In a lapping machine this gear turns the hollow spindle under the lower plate. It also sits between the spindle's lock nut and its lower bearing. Heights in mm are from the nut's upper face.

- Fit a 95 shaft with a key 20 wide and 50 long that stands 4.5 out, from z 4 to 54.
- Pass the nut's preload to the inner ring of a taper bearing at z 55.
- Mesh with a pinion of 50 teeth, module 4, 20°, 260 away, whose teeth reach from z −2 to 42. The ratio is 50:80.
- Transmit 680 N m at peak, at 60 rpm, greased by a brush.
- Run in a lip seal 125 × 150 × 12 with its lip at z 45. The seal is already in place when the gear comes up from below.
- Outside the seal, stay under a fixed housing at z 42.
- Weigh at most 16 kg, as it is lifted in by hand.
- 60 a year.

Gear, spacer and seal land are one piece here, since the hub has to reach the bearing through the seal anyway. The wheel has 80 teeth of module 4, 40 wide. At 680 N m they carry 680/0.16 = 4,250 N, and their roots see 4,250/(40 × 4 × 0.44) = 60 MPa.

I chose 42CrMo4, hobbed and nitrided. Nitriding hardens the teeth and the seal's land together with little distortion, and the bore is ground last. The key presses on the hub with 680,000/47.5/(30 × 4.5) = 106 MPa.

The hub is 125 in diameter and ends at z 55. Its last 6 mm taper to 119.5, so that it opens the seal's lip without folding it. The toothed rim ends at z 40, 2 under the housing.

Between diameters 150 and 280 the web is thinned to 20 and pierced by six holes of 50. This removes 8.7 kg and leaves about 15.

CAD program (CadQuery, mm):

```python
"""Lower wheel. Its hub is the land of the housing's lower seal, and passes the lock nut's preload to the bearing."""

import math
import cadquery as cq

LEAD_IN = {32: (3, 4), 50: (3.5, 5), 70: (4, 6), 120: (5.5, 6), 125: (5.5, 6)}  # DIN 3760: the cone that leads a lip onto its land starts so much smaller, and is so long
LOWER_TAPER = (95, 145, 32)
TAPER_LOWER_Z = 560
SUN_SHAFT_D = 60
NEEDLE = (SUN_SHAFT_D, 72, 25)
SEALS = {"Spindle": (120, 150, 12), "Lower wheel": (125, 150, 12), "Sun shaft": (70, 90, 10), "Sun race": (*NEEDLE[:2], 4), "Drum shaft": (50, 72, 8), "Hanger rod": (32, 47, 7)}  # DIN 3760, by what they run on
MAIN_MODULE = 4
LOWER_WHEEL = 80
LOWER_WHEEL_Z = 505
MAIN_FACE = 40
WEB_HOLES = 6
WEB_HOLE = 50
HUB_ROOT = 2.5  # fillet between a hub and its wheel
WEBS = {"Lower wheel": (150, 280), "Sun wheel": (120, 256), "Drum wheel": (90, 326)}  # from hub to rim
BACKLASH, ROOT_ROUND = 0.07, 0.1  # shares of the module: each tooth is thinned by one, and its root is rounded as high as the other
KEYS = {11: (4, 4, 2.5), 16: (5, 5, 3), 18: (6, 6, 3.5), 24: (8, 7, 4), 28: (8, 7, 4), 35: (10, 8, 5), 40: (12, 8, 5), 42: (12, 8, 5), 58: (12, 8, 5), 95: (20, 12, 7.5)}  # DIN 6885; smaller in the two hollow shafts
KEYWAY_PLAY = 0.3  # over the key's back


def polar(r, angle):
    return r * math.cos(math.radians(angle)), r * math.sin(math.radians(angle))


def teeth(module, count):
    """Involute teeth of 20 degrees with rounded roots and one tooth on +x."""
    pressure, pitch, rounding = math.radians(20), module * count / 2, ROOT_ROUND * module
    base, backlash = pitch * math.cos(pressure), module * BACKLASH
    inner, outer = pitch - 1.25 * module, pitch + module
    root = inner + rounding

    def half(r):
        roll = math.acos(min(1, base / r))
        return math.degrees((math.pi * module / 2 - backlash) / (2 * pitch) + math.tan(pressure) - pressure - math.tan(roll) + roll)

    step = 360 / count
    profile = cq.Workplane("XY").moveTo(*polar(root, -half(root)))
    for k in range(count):
        middle = k * step
        profile = (
            profile
            .threePointArc(polar(pitch, middle - half(pitch)), polar(outer, middle - half(outer)))
            .threePointArc(polar(outer, middle), polar(outer, middle + half(outer)))
            .threePointArc(polar(pitch, middle + half(pitch)), polar(root, middle + half(root)))
            .threePointArc(polar(inner, middle + step / 2), polar(root, middle + step - half(root)))
        )
    return profile.close()


def keyway_reach(bore):
    _, high, sunk = KEYS[bore]
    return bore / 2 + high - sunk + KEYWAY_PLAY


def plain_bore(d, z0, z1):
    return (
        cq.Workplane("XZ")
        .polyline([(0, z0), (d / 2 + 1, z0), (d / 2, z0 + 1), (d / 2, z1 - 1), (d / 2 + 1, z1), (0, z1)])
        .close()
        .revolve(360, (0, 0, 0), (0, 1, 0))
    )


def keyway(bore, z0, z1):
    reach = keyway_reach(bore)
    return cq.Workplane("XY", origin=(reach / 2, 0, z0)).rect(reach, KEYS[bore][0]).extrude(z1 - z0)


def web(wheel, nave, rim, face):
    """Thins a wheel between two diameters to half its face, and pierces it."""
    groove = (
        cq.Workplane("XY", origin=(0, 0, 3 * face / 4))
        .circle(rim / 2)
        .circle(nave / 2)
        .extrude(face / 4)
        .faces("<Z")
        .edges()
        .fillet(5)
    )
    holes = (
        cq.Workplane("XY")
        .polarArray((nave + rim) / 4, 180 / WEB_HOLES, 360, WEB_HOLES)
        .circle(WEB_HOLE / 2)
        .extrude(face)
    )
    return wheel.cut(groove).cut(groove.mirror("XY", (0, 0, face / 2))).cut(holes)


high, land = TAPER_LOWER_Z - LOWER_WHEEL_Z, SEALS["Lower wheel"][0]
less, long = LEAD_IN[land]
bend = HUB_ROOT * (1 - math.sqrt(0.5))

hub = (
    cq.Workplane("XZ")
    .moveTo(0, MAIN_FACE)
    .lineTo(land / 2 + HUB_ROOT, MAIN_FACE)
    .threePointArc((land / 2 + bend, MAIN_FACE + bend), (land / 2, MAIN_FACE + HUB_ROOT))
    .lineTo(land / 2, high - long)
    .lineTo((land - less) / 2, high)
    .lineTo(0, high)
    .close()
    .revolve(360, (0, 0, 0), (0, 1, 0))
)

part = (
    teeth(MAIN_MODULE, LOWER_WHEEL)
    .extrude(MAIN_FACE)
    .union(hub)
    .cut(plain_bore(LOWER_TAPER[0], 0, high))
    .cut(keyway(LOWER_TAPER[0], 0, high))
)

result = web(part, *WEBS["Lower wheel"], MAIN_FACE)
```
